The cushion of a piano bench rests on a ledge in its wooden frame. Four small fixings keep it from lifting out; they aren't meant to carry the player. The datum is the line where the cushion's underside meets the frame's inner face, at a right angle.

- Screws: 4.2 x 13 mm, pan heads 8 mm across and 3.5 mm high.
- Pilot holes: one in the frame, 12 mm below the datum; one in the cushion's board, 12 mm in from it.
- The board is 12 mm plywood, with 1.5 mm of cloth and cover beneath it. The screw mustn't come through its top.
- The frame screw is driven first, the board screw later from below.
- If someone lifts the bench by the cushion, two fixings may share 100 N.
- No sharp corners towards a hand feeling underneath. Dry rooms; 80,000 a year.

Two faces at a right angle, with one screw in each, call for a plain angle. I bend it from 1.5 mm DC01 sheet, 16 mm wide, with 20 mm legs.

One bracket may see 50 N at 12 mm from the corner. The bend then takes about 50 x 11.25 / 6 = 94 MPa, which this soft steel stands. The same thickness leaves the screw 10 mm in the 12 mm board, so it holds without coming through.

The holes are 4.5 mm, 12 mm from the corner. There the first screw's head ends 7 mm short of the second screw's axis, which leaves room for the driver. The holes also lie well clear of the bend, so they stay round.

The free corners are rounded to 4 mm for hands. Both legs are alike, so it can't be fitted the wrong way round. It is pierced, trimmed, bent and parted in a progressive die, then zinc-plated.

The model, in CadQuery:

```python
"""Seat bracket, drawn upside down.

The datum runs along X through the origin. The cushion's leg lies along +Y;
the frame's leg stands along +Z here and points down in the bench.
"""

import cadquery as cq

BRACKET_W = 16
BRACKET_LEG = 20
BRACKET_T = 1.5
BRACKET_HOLE = 12
PLATE_R = 4
SCREW_HOLE = 4.5


bracket = (
    cq.Workplane("YZ")
    .workplane(offset=-BRACKET_W / 2)
    .polyline([
        (0, 0),
        (BRACKET_LEG, 0),
        (BRACKET_LEG, BRACKET_T),
        (BRACKET_T, BRACKET_T),
        (BRACKET_T, BRACKET_LEG),
        (0, BRACKET_LEG),
    ])
    .close()
    .extrude(BRACKET_W)
)

# The bend, inside and outside
bracket = bracket.edges(cq.selectors.NearestToPointSelector((0, BRACKET_T, BRACKET_T))).fillet(BRACKET_T)
bracket = bracket.edges("|X and <Y and <Z").fillet(2 * BRACKET_T)

# The rounded corners of both legs
bracket = bracket.edges("(|Z and >Y) or (|Y and >Z)").fillet(PLATE_R)

# A screw hole in each leg
bracket = bracket.cut(
    cq.Workplane("XY").center(0, BRACKET_HOLE).circle(SCREW_HOLE / 2).extrude(BRACKET_T)
).cut(
    cq.Workplane("XZ").center(0, BRACKET_HOLE).circle(SCREW_HOLE / 2).extrude(-BRACKET_T)
)

result = bracket
```
